A robot's forearm is open on both flanks, and each opening needs a cover that completes the arm's outline and keeps out dust and cleaning water, 300 covers a year. Measured from the wrist pivot, the flat seat starts at a cast step 249 mm behind it and ends in a 49 mm radius round it, 98 mm high there and up to 121 mm behind; M3 threads lie 223, 147 and 37 mm behind at 45, 52 and 45 mm above and below the centre line, and two more ahead at 45 mm radius, 35° up and down, with a 1 mm gasket squeezed to 0.8 mm. Under one cover a 34 mm pulley, 120 mm behind the pivot, stands 11.2 mm out of the seat, and under the other a 76 mm cable cup on the pivot stands 10.5 mm out, and the 34 mm cable spool inside it, which turns with the wrist, 11.5 mm; the only loads are knocks.

Both flanks have the same seat, and it is symmetrical about the forearm's centre line. So I keep outline, hollow and screws symmetrical too, and one pattern serves left and right. That suits sand casting in A356 at 300 a year.

The cover stands 16 mm off the seat with a 3.5 mm wall, which leaves 12.5 mm inside: 1.3 mm over the pulley, 1 mm over the turning spool and 2 mm over the cup, or about 1 mm at the cup's outer corner, where the hollow is rounded. Its hollow has a 44 mm radius round the pivot, so a rim of about 5 mm remains at the tip for the gasket and screws.

Six bosses of 9 mm and two of 11 mm at the tip take the M3 screws, whose heads sit in counterbores 6 mm above the seat. The rear end stops 0.6 mm short of the cast step, so that the cover closes on its gasket and not on the step.

The model, in CadQuery:

```python
"""Forearm cover. The origin lies in the forearm's seat, on its centre line and 435 mm behind the wrist pivot; x points to the pivot, z out of the seat."""

import math
import cadquery as cq

FOREARM_L = 435  # from the origin to the wrist pivot
DRAFT = math.tan(math.radians(1.2))
COVER_WALL = 3.5
GASKET_GAP = 0.8
CLEAR = 3.4  # for an M3 screw


def polar(r, degrees, x=0, y=0):
    return x + r * math.cos(math.radians(degrees)), y + r * math.sin(math.radians(degrees))


def outline(plane, circles, inset=0):
    """A wire of arcs and their tangents, anticlockwise round circles (x, y, r)."""
    circles = [(x, y, r - inset) for x, y, r in circles]
    pairs = list(zip(circles, circles[1:] + circles[:1]))
    normals = [math.degrees(math.atan2(b[1] - a[1], b[0] - a[0]) - math.acos((a[2] - b[2]) / math.dist(a[:2], b[:2]))) for a, b in pairs]
    x, y, r = circles[0]
    wire = plane.moveTo(*polar(r, normals[-1], x, y))
    for k, ((x, y, r), (x2, y2, r2)) in enumerate(pairs):
        sweep = (normals[k] - normals[k - 1]) % 360
        wire = wire.threePointArc(polar(r, normals[k - 1] + sweep / 2, x, y), polar(r, normals[k], x, y))
        wire = wire.lineTo(*polar(r2, normals[k], x2, y2))
    return wire.close()


def dish(circles, height, edge):
    """A drafted prism with its far edge rounded."""
    ends = [
        outline(cq.Workplane("XY"), circles).val(),
        outline(cq.Workplane("XY", origin=(0, 0, height)), circles, 2 * DRAFT * height).val(),
    ]
    return cq.Workplane(obj=cq.Solid.makeLoft(ends, True)).faces(">Z").edges().fillet(edge)


def posts(d, height, spots):
    """Screw bosses, widening by their draft."""
    post = cq.Solid.makeCone(d / 2, d / 2 + 2 * DRAFT * height, height)
    return cq.Workplane("XY").pushPoints(spots).eachpoint(lambda place: post.moved(place))


def corner(half, top, r):
    """The start, middle and end of a section's upper arc, from the drafted top to the side."""
    lean = math.degrees(math.atan(DRAFT))
    drop = r * math.hypot(1, DRAFT) + (half - r) * DRAFT
    return [polar(r, a, half - r, top - drop) for a in (90 - lean, 45, 0)]


def section(x, half, top, bottom, r):
    """A rounded section across x, its top and bottom drafted from y = 0."""
    high = corner(half, top, r)
    low = [(y, -z) for y, z in corner(half, -bottom, r)]
    high_left = [(-y, z) for y, z in high]
    low_left = [(-y, z) for y, z in low]
    return (
        cq.Workplane("YZ", origin=(x, 0, 0))
        .moveTo(0, top)
        .lineTo(*high[0])
        .threePointArc(high[1], high[2])
        .lineTo(*low[2])
        .threePointArc(low[1], low[0])
        .lineTo(0, bottom)
        .lineTo(*low_left[0])
        .threePointArc(low_left[1], low_left[2])
        .lineTo(*high_left[2])
        .threePointArc(high_left[1], high_left[0])
        .close()
        .val()
    )


FOREARM_SIDE = 53
FOREARM_HALF = 69
FORK_TIP_R = 50
FOREARM = [
    (111, 58, 58, -58, 56), (138, 61, 58, -58, 50), (165, 66, 58, -58, 38), (192, FOREARM_HALF, 59, -59, 27),
    (219, FOREARM_HALF, 60, -60, 20), (246, FOREARM_HALF, 61, -61, 16), (273, FOREARM_HALF, 61.5, -61.5, 14), (300, FOREARM_HALF, 61, -61, 14),
    (327, FOREARM_HALF, 60, -60, 14), (354, FOREARM_HALF, 58, -58, 14), (381, FOREARM_HALF, 55, -55, 14), (408, FOREARM_HALF, 52, -52, 14),
    (FOREARM_L, FOREARM_HALF, FORK_TIP_R, -FORK_TIP_R, 14),
]
COVER_START = 186
SEAM = 0.6
FOREARM_WINDOW = [(213, -26, 20), (300, -20, 34), (FOREARM_L, 0, 44), (300, 20, 34), (213, 26, 20)]
FOREARM_SCREWS = [(x, side * z) for x, z in ((212, 45), (288, 52), (398, 45)) for side in (1, -1)]
FOREARM_TIP_SCREWS = [polar(45, a, FOREARM_L) for a in (-35, 35)]
SCREW = 3
GRIP = 6  # of the screws
HEIGHT = FOREARM_HALF - FOREARM_SIDE  # over the casting's face
EDGE = 10  # inner radius
TIP_GRIP = 6
TIP_BOSS_D = 11
TIP_SEAT = 7


def forearm_skin():
    """The forearm with its two covers."""
    high = corner(FOREARM_HALF, FORK_TIP_R, 14)
    left = [(-y, z) for y, z in high]
    tip = (
        cq.Workplane("YZ", origin=(FOREARM_L, 0, 0))
        .moveTo(FOREARM_HALF, 0)
        .lineTo(*high[2])
        .threePointArc(high[1], high[0])
        .lineTo(0, FORK_TIP_R)
        .lineTo(*left[0])
        .threePointArc(left[1], left[2])
        .lineTo(-FOREARM_HALF, 0)
        .close()
        .revolve(180, (0, 0, 0), (1, 0, 0))
    )
    return cq.Workplane(obj=cq.Solid.makeLoft([section(*row) for row in FOREARM])).union(tip)


def forearm_cover_skin():
    start = COVER_START + SEAM
    bay = (
        cq.Workplane("XZ")
        .polyline([(start + GASKET_GAP * DRAFT, GASKET_GAP), (600, GASKET_GAP), (600, 30), (start + 30 * DRAFT, 30)])
        .close()
        .extrude(100, both=True)
    )
    return forearm_skin().rotate((0, 0, 0), (1, 0, 0), -90).translate((0, 0, -FOREARM_SIDE)).intersect(bay)


cover_room = (
    dish(FOREARM_WINDOW, HEIGHT - COVER_WALL, EDGE)
    .cut(posts(3 * SCREW, HEIGHT, FOREARM_SCREWS))
    .cut(posts(TIP_BOSS_D, HEIGHT, FOREARM_TIP_SCREWS))
)

face = cq.Workplane("XY", origin=(0, 0, HEIGHT))

result = (
    forearm_cover_skin()
    .cut(cover_room)
    # screw holes and counterbores
    .copyWorkplane(face)
    .pushPoints(FOREARM_SCREWS)
    .cboreHole(CLEAR, 2 * SCREW, HEIGHT - GRIP)
    # tip screw holes and seats
    .copyWorkplane(face)
    .pushPoints(FOREARM_TIP_SCREWS)
    .cboreHole(CLEAR, TIP_SEAT, HEIGHT - TIP_GRIP)
)
```
